- Middle piece of a drone's motor boom. It hangs under the wing and joins the front and rear boom tubes.
- Datum: u aft from the wing root's leading edge, z up from the wing's flat underside. Here the wing runs from u = 12 to 263.
- Tubes: 32 outside, 30 bore, axis at z = −18. Each end has a keyway underneath, 5 wide and 10 long.
- Rotors at u = −285 and 480, each up to 62 N upward; one may pull alone.
- M5 screws come down through the wing at u = 69 and 200.
- Connector, 36 × 14, at u = 135.
- The wing has a hole for a 4 mm peg at u = 181, 9 mm outboard. A boom must not fit the wrong wing.
- Two motor controllers, 58 × 25 × 11, on a 162 × 34 cooling plate that needs open air below.
- 80 a year, left and right.

With both rotors pulling, the boom is pressed against the wing. The screws work hardest when the front rotor pulls alone. The seat stands clear of the wing's curved nose, so the boom tips about u = 75, where the flat underside begins: 62 × 360 / 125 = 179 N at the rear screw. Metal inserts in 13 mm bosses take that.

The body is sintered PA12, hollow, with 2.5 mm sides and a 3 mm top and floor. It tapers from 46 mm wide to the tubes' 32 mm.

- Spigots 30 mm long enter the tubes. At their root, 62 × 249 = 15.4 N m over 1,505 mm³ gives 10 MPa. A key below each one sets the motors upright, and a 24 mm bore passes the leads.
- The floor is flat and open under the controllers, so their plate closes it from outside and sheds heat.
- Peg holes lie on both sides. One pin in the outboard hole makes the same piece a left or a right boom.

The part in CadQuery (millimetres):

```python
"""Saddle."""

import math
import cadquery as cq

BOND = 0.2
ROOT_Y = 122
TIP_Y = 1132
BOOM_Y = 398
WING_LEAD, WING_TRAIL, WING_THICK = (0, 44), (275, 233), (35, 21.5)  # at the root, and where the tip begins
PLUG_U = 135
PLUG = (36, 14, 14)
BOOM_KEY_AT, BOOM_KEY, BOOM_KEY_DEPTH = (181, 9), (4, 16), 7  # a peg on each boom's outboard side keeps it off the other wing
BOOM_SCREWS = (69, 200)
TUBE_Z = -18
TUBE_D = 32
TUBE_WALL = 1
SPIGOT = 30
SPIGOT_BORE = 24
KEYWAY, KEY_PLAY = (5, 10), 0.1  # under each end of a tube; it sets the motors upright
SADDLE = [(-36, 16, -34, -2, 2), (-18, 16.3, -34, -1.5, 2), (4, 17.5, -35, 2, 2.3), (40, 21, -38, 5, 3), (90, 23, -40, 5, 3.6), (135, 23, -40, 5, 3.6),
          (180, 23, -40, 5, 3.6), (225, 21, -38, 4, 3), (260, 17.5, -35, 1.5, 2.3), (282, 16.3, -34, -1.5, 2), (300, 16, -34, -2, 2)]  # u, half width, bottom, top, fullness
SADDLE_WALL, SADDLE_FLOOR = 2.5, -36
ESC_SCREWS = (150, 18)
LIFT_ESC = (58, 25, 11)
ESC_PITCH = 68


def lerp(ends, values, at):
    return values[0] + (values[1] - values[0]) * (at - ends[0]) / (ends[1] - ends[0])


def oval_point(x, half, bottom, top, fullness, angle):
    c, s = math.cos(math.radians(angle)), math.sin(math.radians(angle))
    r = (abs(c) ** fullness + abs(s) ** fullness) ** (-1 / fullness)
    return cq.Vector(x, half * r * c, (top + bottom) / 2 + (top - bottom) / 2 * r * s)


def ring_through(points):
    return cq.Wire.assembleEdges([cq.Edge.makeSpline(points, periodic=True, parameters=list(range(len(points) + 1)))])


AROUND = [270 + 22.5 * k for k in range(16)]


def pod_body(rows, inset=0):
    rings = [ring_through([oval_point(x, half - inset, bottom + inset, top - inset, fullness, angle) for angle in AROUND])
             for x, half, bottom, top, fullness in rows]
    return cq.Workplane(obj=cq.Solid.makeLoft(rings))


def wing_underside(y):
    """The front of the wing's flat-bottomed section, from the underside to the nose."""
    lead, trail, thick = (lerp((ROOT_Y, TIP_Y), ends, y) for ends in (WING_LEAD, WING_TRAIL, WING_THICK))
    return [(lead + (trail - lead) * t * t, thick * 0.286 * (1 + 2 * t) ** 3) for t in (k / 16 for k in range(-8, 1))]


def pegs(spots, d, start, end):
    """Upright round stock at each spot, from start to end."""
    return cq.Workplane("XY", origin=(0, 0, start)).pushPoints(spots).circle(d / 2).extrude(end - start)


def block(length, width, start, end):
    return cq.Workplane("XY", origin=(PLUG_U, 0, start)).rect(length, width).extrude(end - start)


ESC_HOLES = [(PLUG_U + i * ESC_SCREWS[0] / 2, j * ESC_SCREWS[1] / 2) for i in (-1, 1) for j in (-1, 1)]
SPIGOT_D = TUBE_D - 2 * TUBE_WALL - BOND


def spigot():
    """It points along z, and its key lies toward x."""
    r, half_key, key_end = SPIGOT_D / 2, (KEYWAY[0] - KEY_PLAY) / 2, KEYWAY[1] - 1
    key = (
        cq.Workplane("YZ", origin=(r - 1, 0, 0))
        .moveTo(-half_key, -1)
        .lineTo(half_key, -1)
        .lineTo(half_key, key_end - half_key)
        .threePointArc((0, key_end), (-half_key, key_end - half_key))
        .close()
        .extrude(TUBE_WALL + 0.8)
    )
    return (
        cq.Workplane("XZ")
        .polyline([(0, -2), (r, -2), (r, SPIGOT - 1), (r - 1, SPIGOT), (0, SPIGOT)])
        .close()
        .revolve(360, (0, 0, 0), (0, 1, 0))
        .union(key)
    )


def make_saddle():
    front, back = SADDLE[0][0], SADDLE[-1][0]
    screws = [(u, 0) for u in BOOM_SCREWS]
    keys = [BOOM_KEY_AT, (BOOM_KEY_AT[0], -BOOM_KEY_AT[1])]

    room = (
        pod_body(SADDLE[1:-1], SADDLE_WALL)
        .intersect(block(400, 60, SADDLE_FLOOR + 3, -3))
        .cut(pegs(screws, 13, -12, 0))
        .cut(pegs(keys, BOOM_KEY[0] + 4, -BOOM_KEY_DEPTH - 2, 0))
        .cut(pegs(ESC_HOLES, 7, SADDLE_FLOOR - 1, SADDLE_FLOOR + 10))
    )

    underside = [(x - 1.2, z) for x, z in wing_underside(BOOM_Y)]
    wing = (
        cq.Workplane("XZ")
        .spline(underside)
        .lineTo(underside[-1][0], 20)
        .lineTo(back, 20)
        .lineTo(back, 0)
        .close()
        .extrude(30, both=True)
    )

    along_x = spigot().rotate((0, 0, 0), (0, 1, 0), 90)
    back_spigot = along_x.translate((back, 0, TUBE_Z))
    front_spigot = along_x.rotate((0, 0, 0), (0, 0, 1), 180).translate((front, 0, TUBE_Z))
    front_bore = cq.Workplane("YZ", origin=(front - SPIGOT, 0, TUBE_Z)).circle(SPIGOT_BORE / 2).extrude(SPIGOT + 24)
    back_bore = cq.Workplane("YZ", origin=(back - 24, 0, TUBE_Z)).circle(SPIGOT_BORE / 2).extrude(SPIGOT + 24)

    return (
        pod_body(SADDLE)
        .union(front_spigot)
        .union(back_spigot)
        .cut(wing)
        .cut(block(300, 60, SADDLE_FLOOR - 10, SADDLE_FLOOR))
        .cut(room)
        .cut(front_bore)
        .cut(back_bore)
        .cut(pegs(screws, 6, -13, 1))
        .cut(pegs(keys, BOOM_KEY[0] + BOND, -BOOM_KEY_DEPTH, 1))
        .cut(pegs(ESC_HOLES, 2.3, SADDLE_FLOOR - 1, SADDLE_FLOOR + 9))
        .cut(block(PLUG[0] + BOND, PLUG[1] + BOND, -5, 1))
        .cut(block(ESC_PITCH + LIFT_ESC[0] + 10, LIFT_ESC[1] + 2, SADDLE_FLOOR - 1, SADDLE_FLOOR + 5))
    )


result = make_saddle()
```
